- Sliding half of a telescopic wrench handle, 50,000 a year. Datum: its front end, measured rearward.
- Inside: an 8.9 mm hard steel shaft. Extended, it reaches 46.5 mm in; closed, it passes right through and out at the rear.
- Lock: a 3 mm ball at 4.2 mm, on one side. Its centre moves between 4.75 and 5.35 mm from the axis.
- Outside: a sprung collar with a 12.65 mm land slides over the front. Wire rings, 1 mm thick, stop it at 1.5 mm and back its spring's washer (12.6 mm bore) at 17 mm. The spring gives up to 16 N.
- Grip: starts at 28.5 mm, with a plastic bore of 12.4 mm that narrows to 12.1 mm for its last 19.5 mm. It must not creep or turn.
- Load: 410 N sideways at 67 mm.
- Hands, oil and damp.

Sideways load comes first. With 46.5 mm of overlap the shaft's tail presses with 410 × 67 / 46.5 = 590 N. The tube bends most there, by 410 N × 20.5 mm = 8.4 N m. At 12.5 mm outside and 9 mm inside that is only about 60 MPa. The 1.75 mm wall is also what houses the ball.

The bore leaves 0.1 mm of play on the shaft. A 3.1 mm hole through one wall carries the ball, and two round grooves, 0.5 mm deep, hold the wire rings.

The tube is 84 mm long, so the grip holds 55.5 mm of it. The last 20 mm are turned down to 12.2 mm and knurled to bite into the plastic. Chamfers at both ends lead the shaft in and ease the grip on.

Drawn C45 tube saves boring. It is faced, grooved, knurled, reamed and drilled, then hardened against the ball and shaft, and chromed.

The part in FreeCAD (millimetres):

```python
"""Tube."""

import FreeCAD as App
import Part
from FreeCAD import Vector

BALL_HOLE = 3.1
TUBE_D = 12.5
TUBE_BORE = 9
TUBE_L, KNURL_D, KNURL_L = 84, 12.2, 20  # the knurled end bites into the grip
CHAMFER = 0.3
RING_WIRE = 1
RING_GROOVE = 1.1
RINGS = (1.5, 17)
LOCK_AT = 4.2

tube = Part.makeCylinder(TUBE_D / 2, TUBE_L - KNURL_L).fuse(
    Part.makeCylinder(KNURL_D / 2, KNURL_L, Vector(0, 0, TUBE_L - KNURL_L))
)
ends = [
    e for e in tube.Edges
    if e.CenterOfMass.z < 0.01 or e.CenterOfMass.z > TUBE_L - 0.01
]
tube = tube.makeChamfer(CHAMFER, ends)

bore = Part.makeCylinder(TUBE_BORE / 2, TUBE_L)
countersink = Part.makeCone(TUBE_BORE / 2 + CHAMFER, TUBE_BORE / 2, CHAMFER)

grooves = [
    Part.makeTorus(
        TUBE_D / 2 + (RING_GROOVE - RING_WIRE) / 2, RING_GROOVE / 2, Vector(0, 0, z)
    )
    for z in RINGS
]

ball_hole = Part.makeCylinder(
    BALL_HOLE / 2, TUBE_D, Vector(0, 0, LOCK_AT), Vector(-1, 0, 0)
)

result = tube.cut(bore).cut(countersink)
for groove in grooves:
    result = result.cut(groove)
result = result.cut(ball_hole).removeSplitter()
Part.show(result)
```
